The part closes the sloping front of a small tracked robot, lets air through and holds its headlamps. The datum is the midpoint between the two screw holes in each side wall.

- The walls are 136 mm apart inside. Their M3 clearance holes are 12 mm apart along a line sloping down forward at 45°.
- The walls' front edges run parallel to that line, about 7 mm outside it.
- An axle nut, 11.5 mm over its corners, stands 7 mm in from each wall, 20.9 mm down the slope.
- A shelf lies above, its underside 18.3 mm over the datum. Its end tabs, 2 mm thick, lie against the walls too, and their nearest corners are 15 mm up the slope from the datum.
- Two lamps fit 8 mm holes, as far apart as practical.
- It bears knocks from furniture at 0.5 m/s, and helps to hold the walls against 2.0 N m of axle twist.
- No access for a spanner behind it. Quantity: 3,000 a year.

The axle nuts and the shelf's tabs set the limits here. The panel's end tabs may not reach them, so each tab runs 14 mm either way from the middle and stops about 1 mm short of the nut below and of the shelf's tab above. It still holds both screws, 12 mm apart.

I cut the panel by laser from 2 mm 5052-H32 and fold a 13 mm tab back at each end. M3 clinch nuts in the tabs take screws from outside. The face lies 7.5 mm outside the screws, so it is nearly flush with the walls' edges.

Three slots, 3.2 mm wide and 77, 86 and 77 mm long, let air in. The lamp holes lie 104 mm apart, which leaves 5 mm of metal beside the longest slot. Between the tabs, the upper edge rises by 2.5 mm and the lower edge runs down to a shallow point. Tumbling takes off the sharp edges, and anodising finishes it.

The model, in CadQuery:

```python
"""Grille.

The outer face lies on z = 0, its middle 7.5 mm outside the brief's datum; x runs down the slope, y across, z outward.
"""

import cadquery as cq

SHEET = 2
BEND_R = 2  # inside
BEND_OUT = BEND_R + SHEET
FRAME_HALF = 70  # outer faces of the side plates
INNER_HALF = FRAME_HALF - SHEET
CLINCH_HOLE = 4.2
WEB_HALF = INNER_HALF - BEND_OUT
TAB_H = 13
TAB_SCREW_Z = 7.5  # below the web's face; the clinch nut lies flat beside the bend
TAB_CORNER = 2
PANEL_HALF = 14  # from the middle to the tabs' ends, along the slope
GRILLE_BROW, GRILLE_BROW_HALF = 2.5, (36, 40)
GRILLE_CHIN, GRILLE_CHIN_HALF = 7.5, 45
PANEL_SCREWS = (-6, 6)
LOUVRE_STEP, LOUVRE_L, LOUVRE_W = 7.5, (77, 86, 77), 3.2
LAMP_Y, LAMP_D = 52, 8


def symmetric(half):
    """Corners of an outline that is mirrored about y = 0."""
    return half + [(x, -y) for x, y in reversed(half) if y]


def bent_block(half, height, radius):
    """A block across the panel, standing on the tabs' ends, with its upper edges rounded."""
    return (
        cq.Workplane("XY", origin=(0, 0, -TAB_H))
        .box(2 * PANEL_HALF, 2 * half, height, centered=(True, True, False))
        .edges("|X and >Z")
        .fillet(radius)
    )


web = (
    cq.Workplane("XY")
    .polyline(symmetric([
        (PANEL_HALF + GRILLE_CHIN, 0), (PANEL_HALF, GRILLE_CHIN_HALF), (PANEL_HALF, WEB_HALF), (-PANEL_HALF, WEB_HALF),
        (-PANEL_HALF, GRILLE_BROW_HALF[1]), (-PANEL_HALF - GRILLE_BROW, GRILLE_BROW_HALF[0])]))
    .close()
    .extrude(-SHEET)
)
# chin, then brow
web = web.edges("|Z").filter(lambda e: e.Center().x > 0 and abs(e.Center().y) < WEB_HALF - 1).fillet(5)
web = web.edges("|Z").filter(lambda e: e.Center().x < 0 and abs(e.Center().y) < WEB_HALF - 1).fillet(2)

# the strip with its two end tabs
plate = (
    bent_block(INNER_HALF, TAB_H, BEND_OUT)
    .cut(bent_block(INNER_HALF - SHEET, TAB_H - SHEET, BEND_R))
    .edges("|Y and <Z")
    .fillet(TAB_CORNER)
    .union(web)
)

screws = (
    cq.Workplane("XZ", origin=(0, 0, -TAB_SCREW_Z))
    .pushPoints([(x, 0) for x in PANEL_SCREWS])
    .circle(CLINCH_HOLE / 2)
    .extrude(FRAME_HALF, both=True)
)
plate = plate.cut(screws)

# three louvre slots between two lamp holes
for row, length in enumerate(LOUVRE_L, -1):
    louvre = (
        cq.Workplane("XY")
        .center(row * LOUVRE_STEP, 0)
        .slot2D(length, LOUVRE_W, 90)
        .extrude(-SHEET)
    )
    plate = plate.cut(louvre)
lamps = (
    cq.Workplane("XY")
    .pushPoints([(0, -LAMP_Y), (0, LAMP_Y)])
    .circle(LAMP_D / 2)
    .extrude(-SHEET)
)

result = plate.cut(lamps)
```
